Inside a spray gun's head, atomising air fills a chamber round the nozzle, while the air that shapes the fan flows outside it. Please design the ring that keeps the two apart.

It sits in a counterbore of the spray head, 24 mm across, on a ledge that runs in to 21 mm diameter. The nozzle's flange, 23.9 mm across, comes down over it and stops 1.2 mm above the ledge, because the nozzle lands on metal elsewhere.

The ring must stay in the head when the nozzle is unscrewed for cleaning, with the head pointing any way. The pressure difference is 2 bar in use and 12 bar at worst. It meets solvent and temperatures of 0 to 40 °C. We build 20,000 guns a year, with one ring in each.

The gap is fixed at 1.2 mm, so the ring needs a part that gives and a part that holds.

The part that holds is a flat ring, 0.8 mm thick, from 21 to 24.25 mm diameter. It is 0.25 mm larger than the counterbore, so it presses in and stays when the nozzle comes out.

The part that gives is a bead at 22.5 mm diameter, 0.9 mm wide at its root and 0.3 mm at its crest. It rises to 1.35 mm, and the flange crushes it by 0.15 mm. A crest this narrow seals without taking much of the nozzle's tightening force.

I mould it in HDPE, which withstands solvents. The bead faces the open side of the mould, so there is no undercut.

The part in CadQuery (millimetres):

```python
"""Nozzle seal."""

import cadquery as cq

BEAD = (0.9, 0.3)
CRUSH = 0.15
GASKET_T = 0.8
GALLERY_D = 21
GLAND_D = 24
GLAND = 1.2
GLAND_GRIP = 0.25


def bead(d, crest_z):
    """A narrow ring that stands on a gasket and is crushed to seal."""
    foot, crest = BEAD
    return (
        cq.Workplane("XZ")
        .polyline([
            ((d - foot) / 2, GASKET_T),
            ((d + foot) / 2, GASKET_T),
            ((d + crest) / 2, crest_z),
            ((d - crest) / 2, crest_z),
        ])
        .close()
        .revolve(360, (0, 0, 0), (0, 1, 0))
    )


def make_tube(inside, outside, length):
    return cq.Workplane("XY").circle(outside / 2).circle(inside / 2).extrude(length)


seal = make_tube(GALLERY_D, GLAND_D + GLAND_GRIP, GASKET_T).union(
    bead((GALLERY_D + GLAND_D) / 2, GLAND + CRUSH)
)

result = seal
```
